- Drives the output wheel of a steering servo: of its pinions, the one with the largest torque.
- Datum: upper thrust face, z = 0, depths counted down. A lower gear on the same pin ends 8.2 deep.
- Output wheel: steel, 50 teeth of module 0.5, 20 degrees, at 17.25 mm centres, from 2.95 to 8.15 deep.
- Input wheel, pressed on, from 0.15 to 2.55 deep. Its hole follows 19 teeth of module 0.5, 8.2 mm inside and 10.2 mm outside, with tooth spaces 0.725 mm wide on the pitch circle.
- Fixed pin: hardened, 3 mm m6. Our smallest ground bore is 3 mm.
- 2.6 N m at stall. The input wheel adds 221 N sideways, in the same direction as the output wheel's push.
- Greased, up to 175 rpm; 10,000 needed a year.

At 17.25 mm centres, 50 teeth leave 19 for the pinion. Its tooth force is 2.6 / 0.00475, about 545 N. Over the output wheel's 5.2 mm face that makes some 660 MPa at the root, so it is case-hardened 16MnCr5.

The piece uses 8.0 mm of the 8.2 available, because both wheels push the same way on the pin: roughly 765 N over 3 x 7.6 mm, or 34 MPa in grease.

One set of teeth runs from end to end. Over 2.4 mm they are shortened to 9.5 mm, and the input wheel is pressed on up to the shoulder. It grips in the roots, 0.05 mm tight, and on the flanks, 0.04 mm tight across each tooth, while the tips stay free.

The bore is ground after hardening: 3.04 mm from the wheel's end to 1.5 mm past the shoulder, where the press fit closes it, and 3.02 mm beyond.

The part in CadQuery (millimetres):

```python
"""Third pinion, drawn upside down: z = 0 is its upper end, which takes the input wheel and lies 0.15 below the brief's datum; z counts downwards."""

import math
import cadquery as cq

PINION_3 = (0.5, 19, 0, 0.02)
PRESSURE_ANGLE = 20


def tip_d(gear):
    module, teeth, shift, _ = gear
    return module * (teeth + 2 + 2 * shift)


EDGE = 0.2
RUN = 0.02
BORE_RELIEF, BORE_RELIEF_L = 0.02, 1.5  # pressing the wheel on closes a pinion's bore, so it is ground wider from the wheel's end to so far past the shoulder
END_PLAY = 0.05
PIN_B_D = 3
GEAR_1_Z = 39.6
PINION_1_H = 4.55
GEAR_TOP_Z, WHEEL_3_H = 52.2, 2.4
PINION_3_Z = GEAR_1_Z + PINION_1_H + END_PLAY
PINION_3_H = GEAR_TOP_Z - PINION_3_Z
LARGE_STUB_D = 9.5


def polar(radius, angle):
    return radius * math.cos(angle), radius * math.sin(angle)


def toothed(gear, outside_d):
    """The outline of a spur gear with involute teeth out to outside_d; the first gap lies on +x."""
    module, teeth, shift, backlash = gear
    alpha, pitch_r, pitch = math.radians(PRESSURE_ANGLE), module * teeth / 2, 2 * math.pi / teeth
    base_r, root_r = pitch_r * math.cos(alpha), pitch_r + module * (shift - 1.25)
    on_pitch = (module * (math.pi / 2 - 2 * shift * math.tan(alpha)) + backlash) / (2 * pitch_r)
    low, high = max(base_r, root_r + 0.3 * module), outside_d / 2
    middle = (low + high) / 2

    def flank(r, gap, side):
        roll = math.acos(base_r / r)
        return polar(r, gap * pitch + side * (on_pitch + math.tan(roll) - roll - math.tan(alpha) + alpha))

    outline = cq.Workplane("XY").moveTo(*flank(high, 0, -1))
    for gap in range(teeth):
        outline = (
            outline
            .threePointArc(flank(middle, gap, -1), flank(low, gap, -1))
            .threePointArc(polar(root_r, gap * pitch), flank(low, gap, 1))
            .threePointArc(flank(middle, gap, 1), flank(high, gap, 1))
            .threePointArc(polar(high, (gap + 0.5) * pitch), flank(high, gap + 1, -1))
        )
    return outline.close()


gear = PINION_3
height = PINION_3_H
stub_d = LARGE_STUB_D
stub_h = WHEEL_3_H
bore_d = PIN_B_D + RUN

d = tip_d(gear)

# Half the section of the blank, from (diameter, z) corners
section = [
    (stub_d - 2 * EDGE, 0),
    (stub_d, EDGE),
    (stub_d, stub_h),
    (d, stub_h),
    (d, height - EDGE),
    (d - 2 * EDGE, height),
    (bore_d + 2 * EDGE, height),
    (bore_d, height - EDGE),
    (bore_d, EDGE),
    (bore_d + 2 * EDGE, 0),
]
blank = (
    cq.Workplane("XZ")
    .polyline([(diameter / 2, z) for diameter, z in section])
    .close()
    .revolve(360, (0, 0, 0), (0, 1, 0))
)
relief = cq.Workplane("XY").circle((bore_d + BORE_RELIEF) / 2).extrude(stub_h + BORE_RELIEF_L)
teeth = toothed(gear, d + 0.04).extrude(height)

result = blank.cut(relief).intersect(teeth)
```
